- Takes the drive from a small pinion and passes it to the hard pinion on which it is fixed, in a window opener.
- Datum: its own axis and lower face.
- Driving pinion: 11 teeth, module 0.5, profile shift +0.35, at 13.75 mm centres; ratio 4 to 1.
- Hard pinion in its middle: 12 teeth, module 0.6, shift +0.3. The lowest 5.2 mm has its tips turned to 7.66 mm, up to a shoulder. The root diameter is 6.06 mm.
- Limits: a 5.6 mm shaft stands 14.4 mm away, the housing wall 12 mm away, and another gear turns 5.7 mm above the datum.
- Torque: 0.43 N m, or 0.65 N m at peak, in both directions. Up to 47 rpm, in grease.
- Yearly need: 20,000.

Four to one against 11 teeth gives 44 teeth of module 0.5. A profile shift of -0.35 balances the driver's and keeps the centres. The tips then reach 22.65 mm diameter, which passes the neighbouring shaft with just under 0.3 mm.

Teeth and splined bore are both straight through, so the wheel can be pressed from powder and sintered with no cutting. It is 5.2 mm thick, the full length of the seat. At peak the teeth carry 0.65 N m / 11 mm = 59 N.

The bore copies the hard pinion's teeth, cut off at 7.6 mm. It is tight by 0.06 mm on the tips and free on the flanks, so the tips centre the wheel. Twelve flanks, 0.5 mm high, take the peak torque at about 6 MPa.

I leave it unhardened, so the pinion can be pressed in and bite.

CAD program (CadQuery, mm):

```python
"""Middle wheel. Pressed on the lower end of its pinion, up to the shoulder."""

import math
import cadquery as cq

MODULE = 0.6
PINION_TEETH = 12
SHIFT = 0.3
BACKLASH = 0.05
FIRST_MODULE = 0.5
MIDDLE_TEETH = 44
FIRST_SHIFT = 0.35
MIDDLE_W = 5.2
SPLINE_D = 7.6
SPLINE_MINOR = 6.6


def slope(degrees):
    return math.tan(math.radians(degrees))


def polar(radius, degrees):
    return radius * math.cos(math.radians(degrees)), radius * math.sin(math.radians(degrees))


def teeth(module, count, shift, backlash=BACKLASH):
    """Involute teeth of 20 degrees; one points along +x."""
    pitch_r = module * count / 2
    base, root, tip = pitch_r * math.cos(math.radians(20)), pitch_r + module * (shift - 1.25), pitch_r + module * (shift + 1)
    thick = module * (math.pi / 2 + 2 * shift * slope(20)) - backlash

    def half_angle(r):
        roll = math.acos(min(base / r, 1))
        return math.degrees(thick / 2 / pitch_r + slope(20) - math.radians(20) - math.tan(roll) + roll)

    start = max(base, root)
    middle = start + 0.4 * (tip - start)
    wheel = cq.Workplane("XY").moveTo(*polar(root, -half_angle(start)))
    for k in range(count):
        turn = 360 * k / count
        if root < base:
            wheel = wheel.lineTo(*polar(base, turn - half_angle(base)))
        wheel = (
            wheel
            .threePointArc(polar(middle, turn - half_angle(middle)), polar(tip, turn - half_angle(tip)))
            .threePointArc(polar(tip, turn), polar(tip, turn + half_angle(tip)))
            .threePointArc(polar(middle, turn + half_angle(middle)), polar(start, turn + half_angle(start)))
        )
        if root < base:
            wheel = wheel.lineTo(*polar(root, turn + half_angle(base)))
        wheel = wheel.threePointArc(
            polar(root, turn + 180 / count), polar(root, turn + 360 / count - half_angle(start))
        )
    return wheel.close()


def middle_teeth():
    return teeth(FIRST_MODULE, MIDDLE_TEETH, -FIRST_SHIFT).extrude(MIDDLE_W)


def middle_spline():
    """The middle wheel's bore: tight on the tips of the pinion's teeth, and free on their flanks."""
    return (
        teeth(MODULE, PINION_TEETH, SHIFT, 0).extrude(MIDDLE_W)
        .intersect(cq.Workplane("XY").circle(SPLINE_D / 2).extrude(MIDDLE_W))
        .union(cq.Workplane("XY").circle(SPLINE_MINOR / 2).extrude(MIDDLE_W))
    )


result = middle_teeth().cut(middle_spline())
```
